Base of a four-screw jack in a vehicle frame; 200 a year. Origin on the lift axis, z = 0 on the frame's machined ledge.

- Frame: opening 320 x 424 mm, corners cut by 72 mm; ledge 366 x 470 mm. M8 threads at (±171, ±62), (±171, ±150), (0, ±223); 6 mm dowels at (50, ±223).
- Lift screws at (±113.1, ±113.1), 20 mm journals. Each has a ball bearing 42 x 12 at z = -7 to 5 and a thrust bearing 35 x 10 at z = 9 to 19.
- Gears run from z = 18 up; the screw at the end of the drive's pinion hangs down to z = 11.7.
- Guide feet at (±149, ±198): 30 mm spigot, four M6 on 53 mm.
- Central gear hub: 98 mm spigot, four M5 on 108 mm; a camera looks down through it.
- Drive mount at (-85.6, -179.7): two dowels, three M6 screws from below.
- Switch bracket: M5 at (137, 39), (153, 39).
- Load: up to 3.9 kN down per screw, in braking.
- Stay above z = -17.

Every gear and guide takes its position from this part, so one plate holds all the seats. It is routed from aluminium 6061-T6. The bores and dowel holes that place gears and guides are then finished in one set-up on the mill, so that centre distances do not depend on re-clamping.

The rim is 15 mm thick and lies on the ledge, which leaves 3 mm below the lowest gear. A pocket clears the screw at the pinion's end. Inside the frame's opening the plate hangs 12 mm lower, with 1 mm of play all round. This makes it 27 mm thick where the screws load it, and gives depth for both bearings of each screw.

Between the two bearings a floor of 3 mm remains under the thrust bearing. At 3.9 kN it bends with about 3900 × 4.25/(π × 36) = 147 N mm per mm of rim, or 98 MPa. The ball bearing's pocket opens downward and the thrust bearing's upward, so each goes in from its own side.

The part in FreeCAD (millimetres):

```python
"""Lift bed. z counts from the ground under the vehicle: the frame's ledge, z = 0 in the brief, is at z = 37 here."""

import math
import FreeCAD as App
import Part
from FreeCAD import Vector

UP = Vector(0, 0, 1)
CLEAR = {3: 3.4, 4: 4.5, 5: 5.5, 6: 6.6, 8: 9, 10: 11}
PITCH = {3: 0.5, 4: 0.7, 5: 0.8, 6: 1, 8: 1.25, 10: 1.5}
DOWEL_TIGHT = 5.98
DOWEL_SLIP = 6.02
LEAD_IN = 0.5
EDGE_BREAK = 0.4  # cut edges that a hand meets are broken


def ring(count, diameter, start=0, about=(0, 0)):
    turns = [math.radians(start + k * 360 / count) for k in range(count)]
    return [(about[0] + diameter / 2 * math.cos(t), about[1] + diameter / 2 * math.sin(t)) for t in turns]


def corners(dx, dy, about=(0, 0)):
    return [(about[0] + i * dx, about[1] + j * dy) for i, j in ((1, 1), (-1, 1), (-1, -1), (1, -1))]


def polar(radius, angle, about=(0, 0)):
    return ring(1, 2 * radius, angle, about)[0]


SKIRT_Z = 30
BASE_T = 8
FLOOR = SKIRT_Z + BASE_T
FACED = FLOOR - 1  # the frame's ledge, milled after welding
BALL_OD = 42
BALL_W = 12
BALL_FIT = 0.012
BALL_SEAT = BALL_OD - BALL_FIT
MODULE = 2
SUN_TEETH = 112
GEAR_TEETH = 48
PINION_TEETH = 24
GEAR_Z = 56
STATIONS = ring(4, MODULE * (SUN_TEETH + GEAR_TEETH), 45)
LIFT_DRIVE = polar(MODULE * (GEAR_TEETH + PINION_TEETH) / 2, -67.5, STATIONS[2])
THRUST_OD, THRUST_W = 35, 10  # bearing 51104
BED_W, BED_L, BED_R, BED_LOW, BED_TOP = 362, 466, 10, 25, 52
BED_WINDOW, BED_PLAY = (160, 212, 72), 1  # half width, half length and corner of the frame's opening
BED_BOLTS = corners(171, 62) + corners(171, 150) + [(0, -223), (0, 223)]
BED_DOWELS, BALL_RELIEF, SCREW_HOLE, PINION_POCKET, PINION_POCKET_H = [(50, -223), (50, 223)], 36, 22, 32, 6
SUN_PILOT = 98
CAP_BOLTS = ring(4, 108)
GUIDES = corners(149, 198)
FOOT_BOLTS = ring(4, 53, 45)
FOOT_PILOT = 30
MOUNT_GRIP = 8
MOUNT_BOLTS, MOUNT_DOWELS = [(-18, -41), (41, -41), (41, 18)], [(0, -41), (41, 0)]
SWITCH_X = 145
SWITCH_Y = 20
SWITCH_SCREWS = [(-8, 19), (8, 19)]


def round_corners(prism, radius):
    """Round the upright edges of a prism."""
    upright = [e for e in prism.Edges if abs(e.Vertexes[0].Z - e.Vertexes[-1].Z) > 1]
    return prism.makeFillet(radius, upright)


def holes(points, d, z, depth=None):
    """Cutters for holes at points of the level z: right through, or depth down from it."""
    return [Part.makeCylinder(d / 2, depth or 60, Vector(x, y, z - (depth or 30))) for x, y in points]


def blind(points, d, depth, z):
    """Cutters for blind tapped holes: the thread, the core hole three pitches deeper, and the drill's point."""
    core, end = (d - PITCH[d]) / 2, -depth - 3 * PITCH[d]
    thread = Part.makeCylinder(d / 2, depth, Vector(0, 0, -depth))
    core_hole = Part.makeCylinder(core, -depth - end, Vector(0, 0, end))
    point = Part.makeCone(0, core, 0.6 * core, Vector(0, 0, end - 0.6 * core))
    drill = thread.multiFuse([core_hole, point])
    return [drill.translated(Vector(x, y, z)) for x, y in points]


def edges_at(shape, z):
    """The edges that lie in the level z."""
    return [e for e in shape.Edges if abs(e.CenterOfMass.z - z) < 0.001]


def on_plan(place, points):
    """Where a placed piece's points (x, y) lie on the floor plan."""
    return [(place[0] + x, place[1] + y) for x, y in points]


def bed_window(z, height, inset=0):
    """The frame's opening for the lift bed, or (inset) the part of the bed that hangs in it."""
    x, y, corner = BED_WINDOW[0] - inset, BED_WINDOW[1] - inset, BED_WINDOW[2]
    half = [(x, corner - y), (x, y - corner), (x - corner, y), (corner - x, y)]
    points = [Vector(s * px, s * py, z) for s in (1, -1) for px, py in half]
    face = Part.Face(Part.makePolygon(points + points[:1]))
    return round_corners(face.extrude(UP * height), 20)


THRUST_Z, BALL_TOP, BED_THREAD, MOUNT_SINK = GEAR_Z - THRUST_W, SKIRT_Z + BALL_W, 15, 11
MOUNT_SCREWS, MOUNT_PINS = (on_plan(LIFT_DRIVE, points) for points in (MOUNT_BOLTS, MOUNT_DOWELS))
FOOT_SCREWS = [p for g in GUIDES for p in on_plan(g, FOOT_BOLTS)]
SWITCH_BOLTS = on_plan((SWITCH_X, SWITCH_Y), SWITCH_SCREWS)

# One stiff plate; the bores that place gears and guides are finished in one set-up, from below. Its rim lies on the frame's milled ledge
plate = Part.makeBox(BED_W, BED_L, BED_TOP - FACED, Vector(-BED_W / 2, -BED_L / 2, FACED))
bed = round_corners(plate, BED_R).fuse(bed_window(BED_LOW, FACED - BED_LOW, BED_PLAY)).removeSplitter()
bed = bed.makeChamfer(EDGE_BREAK, edges_at(bed, BED_LOW) + edges_at(bed, BED_TOP))

bores = (holes([(0, 0)], SUN_PILOT, BED_TOP) + holes(GUIDES, FOOT_PILOT, BED_TOP) + holes(STATIONS, BALL_SEAT, BALL_TOP, BALL_TOP)
         + holes(STATIONS, THRUST_OD + 0.2, BED_TOP, BED_TOP - THRUST_Z))
bed = bed.cut(bores)
mouths = [e for e in edges_at(bed, BED_TOP) + edges_at(bed, BED_LOW) if e.isClosed()]
bed = bed.makeChamfer(LEAD_IN, mouths)

bed = bed.cut(holes(STATIONS, BALL_RELIEF, BALL_TOP + 1, 2))
bed = bed.cut(holes(STATIONS, SCREW_HOLE, BED_TOP) + holes([LIFT_DRIVE], PINION_POCKET, BED_TOP, PINION_POCKET_H))
bed = bed.cut(holes(MOUNT_SCREWS, MOUNT_SINK, BED_TOP - MOUNT_GRIP, BED_TOP) + blind(CAP_BOLTS + SWITCH_BOLTS, 5, BED_THREAD, BED_TOP))
for points, d in ((FOOT_SCREWS, 6), (MOUNT_SCREWS, CLEAR[6]), (BED_BOLTS, CLEAR[8]), (BED_DOWELS, DOWEL_SLIP), (MOUNT_PINS, DOWEL_TIGHT)):
    bed = bed.cut(holes(points, d, BED_TOP))

result = bed
Part.show(result)
```
